The worm shaft of a machine table is driven through a 3:1 spur pair, and this is the driven gear. The pinion on the motor has 28 teeth of module 1, 56 mm away, and its peak torque is 3.6 N m. From the shoulder on the worm shaft, the seat is 14 mm across and 16 mm long, with a 5 × 5 × 12 mm key and a retaining clip at its end. The pinion's teeth lie 5 to 16 mm from the shoulder. The housing wall ends 2 mm beyond the shoulder, and the shaft leaves it through a 23 mm hole. Around the gear is a greased room 90 mm across, which ends 22 mm from the shoulder. It reverses often. 300 a year are needed.

With 28 teeth on the pinion, 3:1 means 84 teeth, 86 mm over the tips, which leaves 2 mm to the wall of the room. Peak torque is 3 × 3.6 = 10.8 N m, or 10.8/0.042 = 257 N at the teeth. Over a 10 mm face that is about 64 MPa of bending.

Strength is therefore easy, and wear under constant reversing decides the material. I use 16MnCr5, turned, broached, hobbed, case-hardened and ground.

The teeth lie 6 to 16 mm from the shoulder, fully inside the pinion's width. A 22 mm hub fills the first 6 mm. It enters the 23 mm hole without touching and holds the toothed disc 4 mm off the housing. The key slot leaves 1.7 mm of hub above it; the broad disc beside it carries most of the key's load. The gear fills the seat's 16 mm, so the clip holds it against the shoulder.

CAD program (CadQuery, mm):

```python
"""Tilt gear."""

from math import acos, cos, pi, radians, sin, tan
import cadquery as cq

EDGE = 0.5
BACKLASH = 0.06
TILT_SPURS = (1, 28, 84)
SEAT_D = 14
SEAT_L = 16
GEAR_W = 10
HUB_D = 22
HUB_FILLET = 1
KEY = (5, 12)


def tooth_outline(module, teeth):
    pitch = module * teeth / 2
    base, root, top, step = pitch * cos(radians(20)), pitch - 1.25 * module, pitch + module, 2 * pi / teeth

    def involute(r):
        a = acos(min(base / r, 1))
        return tan(a) - a

    def half(r):
        return (pi / 2 - BACKLASH / module) / teeth + involute(pitch) - involute(r)

    def spot(r, a):
        return (r * cos(a), r * sin(a))

    radii = [top - 1.95 * module * k / 4 for k in range(4, -1, -1)]
    foot = half(radii[0]) + 0.15 * module / root

    outline = cq.Workplane("XY").moveTo(*spot(root, -foot))
    for a in (k * step for k in range(teeth)):
        rise = [spot(r, a - half(r)) for r in radii]
        fall = [spot(r, a + half(r)) for r in reversed(radii)] + [spot(root, a + foot)]
        outline = (
            outline.spline(rise, includeCurrent=True)
            .lineTo(*fall[0])
            .spline(fall[1:], includeCurrent=True)
            .lineTo(*spot(root, a + step - foot))
        )
    return outline.close()


def toothed(module, teeth, start, width):
    """A turned blank with hobbed teeth from z = start: 20 degree involute, a tooth on +x."""
    ring = tooth_outline(module, teeth).extrude(width).translate((0, 0, start))
    return (
        cq.Workplane("XY")
        .circle(HUB_D / 2)
        .extrude(start)
        .union(ring)
        .edges("%CIRCLE").edges(">Z").fillet(HUB_FILLET)
        .cut(cq.Workplane("XY").circle(SEAT_D / 2).extrude(start + width))
        .edges("%CIRCLE").edges("<Z or >Z").chamfer(EDGE)
    )


def keyway_reach(bore_d):
    return bore_d / 2 + 2.3  # DIN 6885, 5 x 5


module = TILT_SPURS[0]
teeth = TILT_SPURS[2]
start = SEAT_L - GEAR_W
width = GEAR_W

keyway = cq.Workplane("XY").box(keyway_reach(SEAT_D), KEY[0], SEAT_L, centered=(False, True, False))

result = toothed(module, teeth, start, width).cut(keyway)
```
